This wheel starts and stops the power feed of a mill's quill: it is driven by a single-thread steel worm (module 1, pitch diameter 60, right-hand) at 25:1, and slides 16 mm along its own axis to come out of mesh. The worm's axis crosses at 42.5 mm, opposite the middle of the teeth, which is the datum; the wheel rides on a 12 mm shaft with a flat 5 mm from the centre, and must turn that shaft with up to 1.7 N m (estimate). A knob that doesn't turn pulls it: its 18 mm bore starts 15 mm from the datum, and a 5 mm screw tip reaches in at 30 mm to 7.7 mm from the axis; the wheel enters through a 29 mm bore, runs in oil mist and dust, and is needed 2,500 times a year.

A steel worm slides fast across these teeth, so the wheel is bronze. It is turned with its hub in one piece, hobbed and broached.

The 25 teeth of module 1 make it 27 mm across, which passes the 29 mm bore. They lean by the worm's lead angle of about 1 degree but aren't hollowed round it, because the wheel has to slide out sideways. The worm reaches the teeth up to 11 mm from its middle. At 8 mm wide, the wheel's near edge stands at 16 - 4 = 12 mm once it is pulled out, so it is clear; a 12 mm wheel would still touch. The tooth force is 1.7 N m / 12.5 mm = 136 N.

The hub runs out to 36 mm, where it turns inside the knob's bore. A groove 5.1 mm wide and 15 mm across its floor takes the screw's tip, so the knob can pull the wheel while it turns.

The hole has a flat along its whole 40 mm: it drives the shaft in every position and still slides.

The model, in CadQuery:

```python
"""Feed drive wheel. It slides out of the worm on the flat of its shaft."""

from math import acos, cos, degrees, pi, radians, sin, sqrt, tan
import cadquery as cq

BOTH = (-1, 1)


def polar(r, angle):
    return r * cos(radians(angle)), r * sin(radians(angle))


RUN = 0.06
FEED_MODULE = 1
DRIVE_WORM_D = 60
CRADLE_TEETH = 25
ENGAGE_GROOVE_Y = 30


def flank(module, teeth, backlash):
    """A 20 degree involute from root to tip, as (radius, half the tooth's angle)."""
    pitch_r, pressure = module * teeth / 2, radians(20)
    base, root, tip = pitch_r * cos(pressure), pitch_r - 1.25 * module, pitch_r + module
    half = lambda r: degrees((pi * module - backlash) / 4 / pitch_r + tan(pressure) - pressure - tan(acos(base / r)) + acos(base / r))
    return [(root, half(base))] + [(r, half(r)) for r in (base, pitch_r, tip)]


def toothed(side, teeth):
    """The outline of a wheel with a tooth on +x."""
    (root, root_half), tip = side[0], side[-1][0]
    sketch = cq.Workplane("XY").moveTo(*polar(root, -root_half))
    for k in range(teeth):
        a = 360 * k / teeth
        up, down = [polar(r, a - h) for r, h in side], [polar(r, a + h) for r, h in reversed(side)]
        sketch = (
            sketch.lineTo(*up[1])
            .threePointArc(up[2], up[3])
            .threePointArc(polar(tip, a), down[0])
            .threePointArc(down[1], down[2])
            .lineTo(*down[3])
            .threePointArc(polar(root, a + 180 / teeth), polar(root, a + 360 / teeth - root_half))
        )
    return sketch.close().val()


def wheel_teeth(module, teeth, worm_d, width):
    """A worm wheel about z, its teeth leaning by the lead angle of a right-hand worm."""
    wire, twist = toothed(flank(module, teeth, 0.25 * module), teeth), degrees(width / worm_d / teeth)
    ends = [wire.moved(cq.Location(cq.Vector(0, 0, s * width / 2), cq.Vector(0, 0, 1), s * twist)) for s in BOTH]
    return cq.Workplane(obj=cq.Solid.makeLoft(ends, True))


CRADLE_FLAT = 5
ENGAGE_GROOVE = (ENGAGE_GROOVE_Y - 2.55, ENGAGE_GROOVE_Y + 2.55)
HUB_END = ENGAGE_GROOVE_Y + 6


def drive_wheel_hub():
    hub = cq.Workplane("XY").circle((18 - RUN) / 2).extrude(HUB_END).faces("<Z or >Z").chamfer(0.5)
    groove = (
        cq.Workplane("XY", origin=(0, 0, ENGAGE_GROOVE[0]))
        .circle(10)
        .circle(15 / 2)
        .extrude(ENGAGE_GROOVE[1] - ENGAGE_GROOVE[0])
    )
    return hub.cut(groove)


def wheel_bore():
    flat = CRADLE_FLAT + 0.03
    half = sqrt(6**2 - flat**2)
    return (
        cq.Workplane("XY", origin=(0, 0, -4))
        .moveTo(flat, -half)
        .lineTo(flat, half)
        .threePointArc((-6, 0), (flat, -half))
        .close()
        .extrude(HUB_END + 4)
    )


result = (
    wheel_teeth(FEED_MODULE, CRADLE_TEETH, DRIVE_WORM_D, 8)
    .union(drive_wheel_hub())
    .cut(wheel_bore())
)
```
